- Rear corner of a pallet vehicle's bumper; 60 a year.
- Datum: swivel axis and underside of the frame pad. u points to the vehicle's side, v to the rear.
- Pad: M8 threads at v 108, u ±60 and ±170.
- A 25 mm square bumper tube lies at v 135 to 160, with its underside at datum height.
- Rubber contact strips, 68 mm high, centred 37 mm below datum. Rear strip: back face at v 350, M6 at u −145, 5 and 155. Side strip: back face at u 210, M6 at v 185 and 295.
- On top: a reflector bracket, M6 at u −156.5 and 3.5, v 275; a stop button, M4 at u 156, v 253 and u 124, v 307.
- Cables rise through a 26 mm grommet at u 0, v 190.
- Load: a hand striking the button, 250 N. Backing speed 0.3 m/s.
- Must be easily seen.

The wing is a shelf with two upright faces for the strips, so one folded sheet does it. I use 4 mm S235, laser-cut, and paint it yellow.

The blow on the button acts 120 mm behind the bumper tube: 30 N m. Even the flat sheet, 468 mm wide there, sees only 24 MPa. The tongue that holds the shelf to the pad sees more: at its bolts, 172 mm from the blow, 43 N m acts on 344 mm of sheet between the holes, which gives 47 MPa, a fifth of the yield strength. The flanges reach 70 mm below datum, which backs nearly all of the strips' height and stiffens the shelf. A third flange along the slanted inner edge tapers toward the frame.

A tongue, 380 mm wide, reaches under the pad for the four M8 bolts, and the shelf is welded to the bumper tube. So the bumper comes off as one piece once the bolts are taken out from below.

The reflector gets clinch nuts, because its screws come from above and the underside is hard to reach. The button's two M4 screws need only threads in the sheet.

The part in CadQuery (millimetres):

```python
"""Reflector wing. The rear wing over the rail, drawn as the front right one.

The brief's datum lies at (1000, -570, 508); u runs along x, v along -y, and z is up.
"""

import math
import cadquery as cq

GAUGE = 1000  # rail to floor wheels
MID = GAUGE / 2
DECK = 700  # half the deck, both ways
SHEET = 4
BEND = 2 * SHEET  # outer radius
CLEAR = {3: 3.4, 4: 4.5, 5: 5.5, 6: 6.6, 8: 9, 10: 11, 12: 13.5, 14: 15.5, 16: 16.5}
CLINCH = {5: 6.4, 6: 8.7, 8: 10.5}  # holes for self-clinching nuts
PAD_Z = 508
BUMPER_BAR_Y = DECK + 5
BUMPER_X, BUMPER_Y, BUMPER_Z, BUMPER_ROOT, BUMPER_GUSSET = (795, 1210), 920, 438, 725, 22
BUMPER_TONGUE, BUMPER_BOLT_X, BUMPER_BOLT_Y = 190, (60, 170), DECK - 22
BUMPER_HOLE_D, BUMPER_HOLE_Y = 26, 760
STRIP_Z = 471
FRONT_KEEPER, SIDE_KEEPER = (380, (-150, 0, 150)), (160, (-55, 55))  # length, screws
FRONT_KEEPER_X, SIDE_KEEPER_Y = 1005, 810
BOX_Y = (895, 755)
RANGER_Y = 50 - BOX_Y[0]
LENS_X = (48, 105)
REFLECTOR_X = sum(LENS_X) / 2
REFLECTOR_BOLTS = [(REFLECTOR_X + u, -RANGER_Y) for u in (-80, 80)]
STOP_X, STOP_Y = (MID - 640, MID + 640), 850  # a stop button on each rear corner, in reach from that side
STOP_FIX = (16, 27)
BOTH = (-1, 1)


def flange(a, b, leg_a, leg_b):
    """A bend down from the top sheet's edge a to b (anticlockwise), with a leg of that flat length at each end."""
    a, b = cq.Vector(*a, PAD_Z), cq.Vector(*b, PAD_Z)
    wide, along = (a - b).Length, (a - b).normalized()
    outward = cq.Vector(0, 0, 1).cross(along)
    inner, s = BEND - SHEET, math.sqrt(0.5)
    bend = (
        cq.Workplane(cq.Plane(origin=b, xDir=outward, normal=along))
        .moveTo(0, 0)
        .threePointArc((BEND * s, BEND * s - BEND), (BEND, -BEND))
        .lineTo(inner, -BEND)
        .threePointArc((inner * s, inner * s - BEND), (0, -SHEET))
        .close()
        .extrude(wide)
    )
    foot = b + outward * BEND - cq.Vector(0, 0, BEND)
    leg = (
        cq.Workplane(cq.Plane(origin=foot, xDir=along, normal=outward))
        .polyline([(0, 0), (wide, 0), (wide, leg_a), (0, leg_b)])
        .close()
        .extrude(-SHEET)
    )
    return bend.union(leg)


def bumper_wing():
    """The front right wing, with a tongue that reaches under the swivel pad."""
    root, nose = (BUMPER_ROOT, -BUMPER_BAR_Y), (BUMPER_X[0] + BEND, BEND - BUMPER_Y)
    corner, back = (BUMPER_X[1] - BEND, BEND - BUMPER_Y), (BUMPER_X[1] - BEND, -BUMPER_BAR_Y)
    leg, tab = PAD_Z - BEND - BUMPER_Z, 16 - BUMPER_BOLT_Y
    tongue = [(GAUGE + s * BUMPER_TONGUE, y) for s, y in ((1, -BUMPER_BAR_Y), (1, tab), (-1, tab), (-1, -BUMPER_BAR_Y))]
    tongue_corners = cq.selectors.BoxSelector(
        (GAUGE - BUMPER_TONGUE - 1, -BUMPER_BAR_Y - 1, PAD_Z - SHEET),
        (GAUGE + BUMPER_TONGUE + 1, tab + 1, PAD_Z),
    )
    return (
        cq.Workplane("XY", origin=(0, 0, PAD_Z - SHEET))
        .polyline([root, nose, corner, back, *tongue])
        .close()
        .extrude(SHEET)
        .edges("|Z")
        .edges(tongue_corners)
        .fillet(4)
        .union(flange(nose, corner, leg, leg))
        .union(flange(corner, back, leg, leg))
        .union(flange(root, nose, BUMPER_GUSSET, leg))
        .copyWorkplane(cq.Workplane("XY", origin=(0, 0, PAD_Z)))
        .pushPoints([(GAUGE + s * u, -BUMPER_BOLT_Y) for s in BOTH for u in BUMPER_BOLT_X])
        .hole(CLEAR[8], SHEET)
        .copyWorkplane(cq.Workplane("XY", origin=(0, 0, PAD_Z)))
        .pushPoints([(GAUGE, -BUMPER_HOLE_Y)])
        .hole(BUMPER_HOLE_D, SHEET)
        .copyWorkplane(cq.Workplane("XZ", origin=(0, -BUMPER_Y, 0)))
        .pushPoints([(FRONT_KEEPER_X + u, STRIP_Z) for u in FRONT_KEEPER[1]])
        .hole(CLEAR[6], SHEET)
        .copyWorkplane(cq.Workplane("YZ", origin=(BUMPER_X[1], 0, 0)))
        .pushPoints([(u - SIDE_KEEPER_Y, STRIP_Z) for u in SIDE_KEEPER[1]])
        .hole(CLEAR[6], SHEET)
    )


def stop_screws(x):
    """Of the stop button at x, on a rear wing that is drawn as a front one."""
    return [(x + s * STOP_FIX[0], s * STOP_FIX[1] - STOP_Y) for s in BOTH]


result = (
    bumper_wing()
    .copyWorkplane(cq.Workplane("XY", origin=(0, 0, PAD_Z)))
    .pushPoints([(GAUGE - x, -y) for x, y in REFLECTOR_BOLTS])
    .hole(CLINCH[6], SHEET)
    .copyWorkplane(cq.Workplane("XY", origin=(0, 0, PAD_Z)))
    .pushPoints(stop_screws(STOP_X[1]))
    .hole(4, SHEET)
)
```
